Two servo motors on a robot's forearm slide to tension their belts. Each is held by four M10 screws that pass slots in a 20 mm plate of 6061-T6, and each screw needs a nut on the plate's far side. Nobody can reach that side once the plate is on.

The slots are 11 wide and 17 long, and the screw moves 3 mm either way from the middle. The nut lies in a pocket, which will be milled to suit it. The pocket may be 13 deep, with 5 of that kept for a retainer plus a little play, and up to 24 wide and 38 long including the travel. The nut must not turn, and must stay ready when its screw is out.

Screw preload is about 45 kN. The place is dry, with belt dust. That makes eight a robot, or 3,200 a year.

A standard M10 hexagon nut would rest mostly over the slot and sink into the aluminium. This one is a long plate, 28 × 20 mm with round ends, its long side along the slot. About 310 mm² of it bears beside the slot, so 45 kN press with some 145 MPa, which 6061-T6 stands.

The flat sides stop it from turning in a milled pocket, and the round ends fit what the cutter leaves. With 3 mm of travel each way it needs a pocket only 34 long.

It is 8 mm thick, which leaves room for the retainer and gives the M10 thread more than five turns. The nut's thread shears over about 170 mm², so 45 kN make some 260 MPa. C45 carries that, as it shears at about 370 MPa; mild steel shears at about 215 MPa and would strip. The shape is laser-cut from plate, then drilled and tapped through in a jig. At 3,200 a year no stamping tool is needed. Tumbling takes off the burrs so that it slides, and it is blackened.

CAD program (FreeCAD, mm):

```python
"""Motor nut."""

import FreeCAD as App
import Part
from FreeCAD import Vector

SLOT_NUT = (20, 28, 8)
SLOT_NUT_HOLE = (10, SLOT_NUT[2] + 4)


def slot_nut_blank():
    width, length, _ = SLOT_NUT
    r, half = width / 2, (length - width) / 2
    rim = [
        Part.LineSegment(Vector(r, -half, 0), Vector(r, half, 0)),
        Part.Arc(Vector(r, half, 0), Vector(0, half + r, 0), Vector(-r, half, 0)),
        Part.LineSegment(Vector(-r, half, 0), Vector(-r, -half, 0)),
        Part.Arc(Vector(-r, -half, 0), Vector(0, -half - r, 0), Vector(r, -half, 0)),
    ]
    return Part.Face(Part.Wire([curve.toShape() for curve in rim]))


def make_motor_nut():
    thickness = SLOT_NUT[2]
    d, depth = SLOT_NUT_HOLE
    piece = slot_nut_blank().extrude(Vector(0, 0, thickness))
    hole = Part.makeCylinder(d / 2, depth, Vector(0, 0, thickness), Vector(0, 0, -1))
    return piece.cut(hole)


result = make_motor_nut()
Part.show(result)
```
